Four of these hold up a towed survey platform, one at each corner, so we need 20 a year.

Each must displace about 3 litres with the water at its middle plane, and about 6 litres when pushed right under. It should drag equally from every side. Datum is the float's centre, with u pointing inward to the platform. Two upright M8 bolts pass at u = 110 mm, 77 mm either side. Each runs in a steel sleeve 14 mm across and 18 mm long, centred on the middle plane, which takes the clamping. A steel plate lies on top of the sleeves, cut away to a radius of 119 mm round the centre. Expect sun, silt, knocks against concrete, and -10 to 50 °C.

Equal drag points to a ball. At 230 mm across it displaces 6.4 litres, half of that at the middle plane, and clears the plate by 4 mm.

HDPE takes knocks without cracking, but sun makes the plain plastic brittle, so the powder must be a UV-stabilised grade. For 20 a year I roto-mould it, as a thin aluminium shell mould makes a closed hollow body with no seam to weld. The wall is 3.5 mm.

A hollow fin, 18 mm thick to match the sleeves, grows from the ball on its middle plane. The mould parts on that plane, so both halves draw. The fin runs 21 mm past the bolt line and 30 mm past each bolt sideways. Its outer edges have a 6 mm radius and its root a 3 mm blend.

Pins in the mould line the bolt holes with plastic, which keeps the float sealed there. The holes are 15.5 mm, since moulded centres scatter. A 10 mm hole in a small flat underneath vents the mould and is plugged afterwards.

The part in CadQuery (millimetres):

```python
"""Float. The origin is its centre and z is up. x and the U values point outward, opposite to the brief's u."""

import cadquery as cq

BALL_D, FLOAT_WALL = 230, 3.5
FIN_U, FIN_W, FIN_T, FIN_CORNER_R, FIN_EDGE_R, FIN_BLEND_R = -131, 107, 18, 20, 6, 3
FIN_BOLT_U, FIN_BOLT_W = -110, 77
FIN_HOLE = 15.5
BUNG_D = 10
BUNG_SEAT = 0.6


def ball_and_fin(inset):
    """The float's form, inset from its outside. The mould's two pins line the bolt holes, so they are sealed."""
    ball_r = BALL_D / 2 - inset
    fin = (
        cq.Workplane("XY", origin=(FIN_U + inset, 0, 0))
        .box(-FIN_U - inset, 2 * (FIN_W - inset), FIN_T - 2 * inset, centered=(False, True, True))
        .edges("|Z and <X")
        .fillet(FIN_CORNER_R - inset)
        .faces("|Z")
        .edges("not >X")
        .fillet(FIN_EDGE_R - inset)
    )
    form = (
        cq.Workplane("XY")
        .sphere(ball_r)
        .union(fin)
        .edges()
        .filter(
            lambda e: e.Center().x < -20
            and all(abs(e.positionAt(t).Length - ball_r) < 0.01 for t in (0, 0.5, 1))
        )
        .fillet(FIN_BLEND_R + inset)
    )
    pins = (
        cq.Workplane("XY")
        .pushPoints([(FIN_BOLT_U, -FIN_BOLT_W), (FIN_BOLT_U, FIN_BOLT_W)])
        .circle(FIN_HOLE / 2 + inset)
        .extrude(FIN_T / 2 + 1, both=True)
    )
    below_seat = (
        cq.Workplane("XY", origin=(0, 0, BUNG_SEAT + inset - BALL_D / 2))
        .rect(BALL_D, BALL_D)
        .extrude(-BALL_D / 2)
    )
    return form.cut(pins).cut(below_seat)


outside, inside = ball_and_fin(0), ball_and_fin(FLOAT_WALL)
bung_hole = cq.Workplane("XY").circle(BUNG_D / 2).extrude(-BALL_D / 2)

result = outside.cut(inside).cut(bung_hole)
```
